Once the speed of an air gripper is set, vibration must not turn the throttle's needle.
- The needle's stem has an M2.5 × 0.35 thread and stands out of a brass housing. With the valve shut, thread reaches 1.65 mm above the housing's outer face, the last 0.3 mm of it chamfered.
- That face is flat, 4.4 mm across, on a hexagon of 4.5 mm across flats.
- The user loosens and tightens this part with a small spanner while holding the needle with a screwdriver from the end.
- It must hold at any setting over three turns and leave no mark that stops later adjustment.
- Quantity is 20,000 a year, in workshop air from -20 to 70 °C.

Jamming a nut on the housing's face locks the stem at any angle and leaves the screwdriver slot free. The fine 0.35 mm pitch makes it a special nut, so I turn it from hexagon brass bar and nickel plate it.

The height is 1.5 mm, which stays within the 1.65 mm of stem left when the valve is shut and gives about four threads, the last one then partly on the stem's chamfer. It is 4 mm across flats, smaller than the housing's hexagon, so its seat lies wholly on the flat face and each piece has its own spanner size. The wall at the flats is (4 - 2.5) / 2 = 0.75 mm.

The lower face is turned flat in the same chucking as the thread, so it seats square and doesn't bend the stem. The corners are bevelled at both ends, and the thread has a lead-in on the seating side.

CAD program (FreeCAD, mm):

```python
"""Lock nut."""

from math import cos, radians, sin, tan

import FreeCAD as App
import Part
from FreeCAD import Vector

NEEDLE_THREAD = 2.5
NUT_AF = 4
NUT_H = 1.5
HEX_BEVEL, HEX_LAND, NEEDLE_MOUTH = 30, 0.05, 2.7


def half_section(points):
    """The face of a round piece, from (radius, z) corners."""
    corners = [Vector(r, 0, z) for r, z in points]
    return Part.Face(Part.makePolygon(corners + corners[:1]))


def chamfered_hole(d, mouth, depth):
    """A thread or reamed seat with a 90 degree lead-in, going up from z = 0."""
    return Part.makeCylinder(d / 2, depth).fuse(Part.makeCone(mouth / 2, 0, mouth / 2))


def hexagon(af, height, foot_d):
    """A hexagon on z = 0, its corners turned off at both ends; it stands on a face of foot_d."""
    drop = af / 4 * tan(radians(HEX_BEVEL))
    flat, past = af / 2 - HEX_LAND, 3 * af / 4 - HEX_LAND
    foot = [(foot_d / 2, 0), (past, (past - foot_d / 2) * tan(radians(HEX_BEVEL)))]
    r = af / 2 / cos(radians(30))
    corners = [Vector(r * cos(radians(60 * i)), r * sin(radians(60 * i)), 0) for i in range(6)]
    blank = Part.Face(Part.makePolygon(corners + corners[:1])).extrude(Vector(0, 0, height))
    turned = half_section([(0, 0), *foot, (past, height - drop), (flat, height), (0, height)]).revolve(
        Vector(0, 0, 0), Vector(0, 0, 1), 360)
    return blank.common(turned)


nut = hexagon(NUT_AF, NUT_H, NUT_AF - 2 * HEX_LAND)
nut = nut.cut(chamfered_hole(NEEDLE_THREAD, NEEDLE_MOUTH, NUT_H))

result = nut.removeSplitter()
Part.show(result)
```
